Whoever sets up or services a laser drill's aperture wheel must be able to tell its seven stations apart. A marker beside each one does this.

- It goes on the flat, anodised front of the disc, centred 65 mm outward from the wheel's axis along the station's centre line and 23.5 mm to its clockwise side, seen from the front.
- The free area there is 12 mm square.
- A home screw's head stands nearby, outside that area.
- It must stay on while the wheel indexes at up to 75 rpm, indoors and dry.
- It must add no noticeable mass or height.
- Seven a wheel, 1,400 a year.

Polyester tape with its own adhesive needs no holes or fasteners in the disc, and dry indoor use at 75 rpm asks little of the bond. At 0.1 mm thick, the label adds practically no height. Its volume is 10 × 10 × 0.1 = 10 mm³, so its mass is about 0.01 g.

The shape is a plain 10 mm square. In the 12 mm free area that leaves 1 mm on every side for placing it by hand. Straight edges suit a simple steel-rule die, which cuts the labels from a strip of tape. One size serves all seven stations; the station numbers still have to be printed on it.

The part in build123d (millimetres):

```python
"""Label, about its own centre instead of the wheel's axis; its adhesive back lies at z = 0."""

from build123d import *

LABEL_W = 10
LABEL_T = 0.1
UP = (Align.CENTER, Align.CENTER, Align.MIN)

with BuildPart() as label:
    Box(LABEL_W, LABEL_W, LABEL_T, align=UP)

result = label.part
```
